The speaking head of a telephone is an oak disc with delicate works on its back. They need a cover that looks good from behind.

- Oak: 79 mm across at the front. Behind a lip it is cut down to 77.3 mm along the grain, which is upright, and 76.5 mm across it, for 13 mm. The lip is the datum.
- Works: they reach 32 mm behind the lip at the centre, and 20 mm at 35 mm radius.
- The head's mounting strap, 11 mm wide, lies round the outside at the bottom. Its two 2.5 mm wood screws, on its centre line, pass through the cover, 17 degrees either side of the lowest point and 6 mm from the lip.
- The oak also has pilot holes for 2 mm screws, 6 mm from the lip, at 132 and 228 degrees from the lowest point.
- Two thin leads leave through the back in a rubber grommet with a 6 mm neck and 9 mm flanges.
- Rooms may be damp. 800 a year.

Spinning suits a round, deep shell at 800 a year: it needs only a simple former. Brass spins well and takes nickel plate.

The wall is 0.8 mm and the outside 79 mm, flush with the oak's lip. The 77.4 mm inside is close to the oak along the grain, and leaves 0.45 mm a side across it, where the wood swells. The inside is 33.5 mm deep, 1.5 mm more than the works need.

A 22 mm inner corner radius is easy to spin, and at 35 mm radius still leaves more than 3 mm over the works. The side stays straight for 11.5 mm from the lip, just as far as the strap reaches. The radius also keeps a flat about 33 mm across in the middle of the back. The 6 mm lead hole sits off-centre on that flat, so the grommet's flanges lie flat. The strap's screws pass through 2.8 mm holes, and two countersunk 2.6 mm holes hold the cup by itself when the strap is off.

CAD program (CadQuery, mm):

```python
"""Back cup.

z = 0 is the inside of its back; the open edge, at z = 33.5, meets the oak's lip. -Y is down.
back_z and saddle_z count forward from the back of the oak, which is 13 mm behind the lip.
"""

import math

import cadquery as cq

wood_clear = 2.8
face_r = 39.5
face_t = 16
lip_t = 3
back_t, back_bend, back_depth = 0.8, 22, 33.5
back_z = face_t - lip_t - back_depth
saddle_z = 7
saddle_angles, rim_angles = (-17, 17), (132, 228)  # from the bottom
rim_hole = 2.6
rim_sink = 3.6
grommet_at = (-11, -4)
grommet_hole = 6


def radial(angle, r):
    """A place on the cup's side, 6 mm from its open edge, facing outward."""
    a = math.radians(angle)
    return cq.Workplane(
        cq.Plane(
            origin=(r * math.sin(a), -r * math.cos(a), saddle_z - back_z),
            xDir=(math.cos(a), math.sin(a), 0),
            normal=(math.sin(a), -math.cos(a), 0),
        )
    )


cup = (
    cq.Workplane("XY", origin=(0, 0, -back_t))
    .circle(face_r)
    .extrude(back_depth + back_t)
    .faces("<Z")
    .edges()
    .fillet(back_bend + back_t)
    .faces(">Z")
    .shell(-back_t)
)
cup = (
    cup.copyWorkplane(cq.Workplane("XY"))
    .moveTo(*grommet_at)
    .circle(grommet_hole / 2)
    .cutBlind(-back_t)
)
for angle in saddle_angles:
    cup = cup.copyWorkplane(radial(angle, face_r)).circle(wood_clear / 2).cutBlind(-2)
for angle in rim_angles:
    cup = (
        cup.copyWorkplane(radial(angle, face_r))
        .pushPoints([(0, 0)])
        .cskHole(rim_hole, rim_sink, 90, depth=2)
    )

result = cup
```
